Under the water tank of a robot mop, this part links tank, pump and cloth, and the mop plate hangs from it. Positions are (left, rearward) from the robot's centre, heights from the floor: the tank's flat ABS underside is at 12.2 mm, with the tank's outlet at (38, 136), the pump's intake at (64, 136) and its delivery at (64, 128). Water must drip through four 5 mm openings in the mop plate at −54, −18, 18 and 54, all 128 rearward. The mop plate's hooks catch at a height of 10.2, two at ±60 with their faces at 106, two at ±42 with theirs at 142, and its rim ends at 8.8. Inside the rim, its ribs at ±26 and ±50 end at 9.2 under this part, and its locating walls stand round it, with their inner faces at ±68.3 and, only from −22 to 22, at 107.2 and 140.8 rearward. Pressure is 0.1 bar, joints must stay tight for years of wetting, and 50,000 are made a year.

There are only 3.4 mm between the tank and the mop plate's rim, and hoses would need a fitting at every drip point. So the water runs in grooves of a flat plate, and the tank's underside closes them.

The plate is 136 × 33 mm and 3 mm thick, in ABS like the tank, so it can be welded on. One groove joins tank outlet and pump intake. The other runs from the pump's delivery past all four drip points. Both are 2.6 mm wide and 1.5 mm deep. Holes of 1.2 mm let the water out over the cloth.

A ridge, 0.6 mm wide and 0.4 mm high, surrounds each groove and melts into a continuous seal. At 0.1 bar the long groove pushes the plate off with only about 6 N. A straight ridge near the front edge holds that side.

Four ledges, 1 mm thick and 11 mm wide, reach out to the hooks' faces and carry the mop plate. A wide shallow pocket in front of the grooves thins the wall there to 1.5 mm, to keep the plate flat for welding. That alone is not enough: behind the long groove, a strip 11 mm wide and about 105 mm long would still be 3 mm thick, shrink more than the rest and could bow the plate. So this strip has a pocket too, 1.5 mm deep, from −64 to 34 and from 132 to 138 rearward, and a straight ridge on the border behind it, like the one in front, holds the right rear ledge.

The part in FreeCAD (millimetres):

```python
"""Manifold."""

import math
import FreeCAD as App
import Part
from FreeCAD import Vector

SIDES = (1, -1)  # left, right
BOX_FOOT = 12.2
PUMP_AT = (64, 132)
PUMP_PORT = 4
STRAINER_X = 38
MANIFOLD_Y, MANIFOLD_Z, DRIP_XS = (106, 142), 9.2, (-54, -18, 18, 54)
WELD_W, WELD_H = 0.6, 0.4  # energy directors
WELD_LEAN = WELD_H * math.tan(math.radians(30))
MOP_HOOK_XS = (60, 42)
UP = Vector(0, 0, 1)


def rect(x0, x1, y0, y1, z0, z1, r=0):
    """A block with its upright edges rounded."""
    box = Part.makeBox(x1 - x0, y1 - y0, z1 - z0, Vector(x0, y0, z0))
    if r:
        upright = [e for e in box.Edges if e.BoundBox.XLength < 0.01 and e.BoundBox.YLength < 0.01]
        box = box.makeFillet(r, upright)
    return box


def slot(right, left, width, z0, z1):
    """A round-ended block along x."""
    (xr, y), xl, r = right, left[0], width / 2
    a, b = Vector(xl, y + r, z0), Vector(xl, y - r, z0)
    c, d = Vector(xr, y - r, z0), Vector(xr, y + r, z0)
    outline = Part.Wire([
        Part.Arc(a, Vector(xl - r, y, z0), b).toShape(),
        Part.LineSegment(b, c).toShape(),
        Part.Arc(c, Vector(xr + r, y, z0), d).toShape(),
        Part.LineSegment(d, a).toShape(),
    ])
    return Part.Face(outline).extrude(Vector(0, 0, z1 - z0))


def weld_ring(right, left, width, z):
    """An energy director round a slot: two straights and two round ends."""
    r0, r1 = width / 2, width / 2 + WELD_W
    section = [(r0, z), (r1, z), (r1 - WELD_LEAN, z + WELD_H), (r0 + WELD_LEAN, z + WELD_H), (r0, z)]
    pieces = []
    for start, end, side in ((right, left, 1), (left, right, -1)):
        face = Part.Face(Part.makePolygon([Vector(start[0], start[1] + side * r, h) for r, h in section]))
        pieces.append(face.extrude(Vector(end[0] - start[0], 0, 0)))
        pieces.append(face.revolve(Vector(start[0], start[1], 0), Vector(0, 0, -1), 180))
    return pieces


def weld_bar(length, x, y, z):
    """A straight energy director along x, centred on (x, y)."""
    a, b = length / 2, WELD_W / 2
    bar = Part.makeWedge(-a, 0, -b, -b + WELD_LEAN, -a + WELD_LEAN,
                         a, WELD_H, b, b - WELD_LEAN, a - WELD_LEAN)
    bar.rotate(Vector(0, 0, 0), Vector(1, 0, 0), 90)
    bar.translate(Vector(x, y, z))
    return bar


def pump_ports():
    return [(PUMP_AT[0], PUMP_AT[1] + s * PUMP_PORT) for s in (-1, 1)]


def mop_hooks():
    return [(s * x, y, way) for s in SIDES for x, y, way in zip(MOP_HOOK_XS, MANIFOLD_Y, (-1, 1))]


(y0, y1), (out, intake) = MANIFOLD_Y, pump_ports()
channels = [(out, (DRIP_XS[0], out[1])), (intake, (STRAINER_X, intake[1]))]

manifold = rect(-68, 68, y0 + 1.5, y1 - 1.5, MANIFOLD_Z, BOX_FOOT, 2)

# ledges for the mop's hooks
ledges = [rect(x - 5.5, x + 5.5, min(y, y - way * 4), max(y, y - way * 4), MANIFOLD_Z, MANIFOLD_Z + 1)
          for x, y, way in mop_hooks()]
manifold = manifold.multiFuse(ledges).removeSplitter()

# grooves, and pockets that even the wall
floor = MANIFOLD_Z + 1.5
pockets = [slot(right, left, 2.6, floor, BOX_FOOT) for right, left in channels]
pockets.append(rect(-64, 64, y0 + 4, out[1] - 4, floor, BOX_FOOT, 1))
pockets.append(rect(-64, 34, out[1] + 4, y1 - 4, floor, BOX_FOOT, 1))
manifold = manifold.cut(pockets)

# energy directors, drawn as moulded: they melt into the piece above
ridges = [weld_bar(128, 0, y0 + 2.8, BOX_FOOT), weld_bar(98, -15, y1 - 2.8, BOX_FOOT)]
for right, left in channels:
    ridges += weld_ring(right, left, 4.6, BOX_FOOT)
manifold = manifold.multiFuse(ridges).removeSplitter()

drips = [Part.makeCylinder(1.2 / 2, floor - MANIFOLD_Z, Vector(x, out[1], MANIFOLD_Z), UP) for x in DRIP_XS]
manifold = manifold.cut(drips)

result = manifold
Part.show(result)
```
